This upright electrode of a wafer boat holds ten 166 ±0.25 mm wafers on each face, touches their rims and may weigh 0.9 kg. From the middle of its lower edge, seats centre every 188 mm from x -844.5 to 847.5 at y 100, leaning 3° clockwise, with pressed 9 mm pins at ±(85.75, 39.5) and (-38, -85.75) in seat axes; alumina 8 mm rods and 12 mm sleeves clamp with 300 N every 188 mm to x ±940, at y 10 and 190; blocks over x -976 to -1018, y 105 to 140 clamp one end on two more rods at (-986, 130) and (-1008, 130); a 2.51 ±0.015 mm slot, x 976 to 1013, y 0 to 35, takes the other, crossed by rods at (986, 10) and (1008, 10). Service is 2 mbar, silane, ammonia plasma, 550 °C and hydrofluoric acid, without metal; 1,000 a year.

The weight limit rules out a solid sheet: at 1.8 g/cm³ it would come to about 1.7 kg. Ten 146 mm windows take out 0.52 litre, which leaves about 0.8 kg and a contact rim about 10 mm wide behind each wafer.

Graphite conducts and bears the acid. I specify a purified grade growing 7.6 µm/m K, close to the alumina that clamps it. A sawn slice is ground to 2.5 ±0.01 mm, then milled in one set-up. The thickest plate is 0.015 mm too thick for the narrowest slot, 2.51 against 2.495 mm, so each plate is picked to its slot for 0 to 0.02 mm of play. Under a sleeve the clamp presses with 300 N / 58 mm² = 5.2 MPa.

Two ears 35 mm high reach the end joints. The clamped one is 68 mm long. The slotted one is 46 mm long and ends at x = 996, so it takes the inner rod and clears the outer one by 8 mm. Roots of 25 mm radius spread the stress in a brittle material, and 0.6 mm chamfers on both faces of the tips lead them into place.

The part in CadQuery (millimetres):

```python
"""Socket plate A."""

import cadquery as cq

PLATE_T = 2.5
NEAR, FAR = -1, 1
PLACES, PLACE_PITCH = 10, 188
PLATE_H, EDGE, CORNER_R = 200, 10, 5  # EDGE: from a rod to the edges beside it
BODY_L = PLACES * PLACE_PITCH + 2 * EDGE
EAR_L, EAR_H, ROOT_R, ROW_STEP = 68, 35, 25, 105
LOWER, UPPER = EAR_H / 2, EAR_H / 2 + ROW_STEP  # middles of the two rows of ears
WINDOW, WINDOW_R, WINDOW_SHIFT, LEAN = 146, 20, 1.5, -3
EAR_LEAD = 0.6  # chamfers on both faces of an ear's tip lead the blocks and slots on
WAFER, WAFER_PLAY = 166, 0.5  # solar wafer M6; the loader turns it to the lean before it lets go
PIN_HOLE = 9
NECK_D = 5
PIN_REACH, SIDE_PIN, BOTTOM_PIN = (WAFER + WAFER_PLAY + NECK_D) / 2, 39.5, 38  # from the wafer's middle
ROD_STEP = 22
ROD_HOLE = 8.4
BLOCK_L = ROD_STEP + 2 * EDGE
ROD_Z = {LOWER: EDGE - EAR_H / 2, UPPER: EAR_H / 2 - EDGE}
ROW_Y = BODY_L / 2 + EAR_L - BLOCK_L / 2
WINDOWS = [
    cq.Location(((n - (PLACES - 1) / 2) * PLACE_PITCH + WINDOW_SHIFT, PLATE_H / 2, 0), (0, 0, 1), LEAN)
    for n in range(PLACES)
]
SEAT = [(-PIN_REACH, -SIDE_PIN), (-BOTTOM_PIN, -PIN_REACH), (PIN_REACH, SIDE_PIN)]  # a wafer tips on the bottom pin into the other two
PINS = [(window * cq.Location((x, y, 0))).toTuple()[0] for window in WINDOWS for x, y in SEAT]
TIES = [((n - PLACES / 2) * PLACE_PITCH, y) for y in (EDGE, PLATE_H - EDGE) for n in range(PLACES + 1)]


def ear_holes(end, row):
    """The inner hole takes the graphite rod, the outer one the ceramic rod."""
    return [(end * (ROW_Y + side * ROD_STEP / 2), row + ROD_Z[row]) for side in (-1, 1)]


upper_end = NEAR
short = True

ears = [(upper_end, UPPER), (-upper_end, LOWER)]
lengths = {NEAR: EAR_L, FAR: EAR_L - ROD_STEP * short}  # a short ear ends inside an electrode block

piece = cq.Workplane("XY").box(BODY_L, PLATE_H, PLATE_T, centered=(True, False, True))
for end, row in ears:
    ear = cq.Workplane("XY", origin=(end * (BODY_L + lengths[end]) / 2, row, 0)).box(lengths[end], EAR_H, PLATE_T)
    piece = piece.union(ear)

# the ears' roots, then the outer corners
piece = (
    piece.edges("|Z")
    .filter(lambda e: abs(e.Center().x) < BODY_L / 2 + 1 and 1 < e.Center().y < PLATE_H - 1)
    .fillet(ROOT_R)
)
piece = piece.edges("|Z and (<X or >X or <Y or >Y)").fillet(CORNER_R)

rod_holes = (
    cq.Workplane("XY")
    .pushPoints(TIES + ear_holes(*ears[0]) + ear_holes(*ears[1]))
    .circle(ROD_HOLE / 2)
    .extrude(PLATE_T, both=True)
)
pin_holes = cq.Workplane("XY").pushPoints(PINS).circle(PIN_HOLE / 2).extrude(PLATE_T, both=True)

# the inner plates' windows go through
window_outlines = cq.Sketch().push(WINDOWS).rect(WINDOW, WINDOW).reset().vertices().fillet(WINDOW_R)
windows = cq.Workplane("XY").placeSketch(window_outlines).extrude(PLATE_T, both=True)

ear_leads = (
    cq.Workplane("XZ")
    .pushPoints([(end * (BODY_L / 2 + length), z) for end, length in lengths.items() for z in (-PLATE_T / 2, PLATE_T / 2)])
    .polygon(4, 2 * EAR_LEAD)
    .extrude(PLATE_H, both=True)
)

result = piece.cut(rod_holes).cut(pin_holes).cut(windows).cut(ear_leads)
```
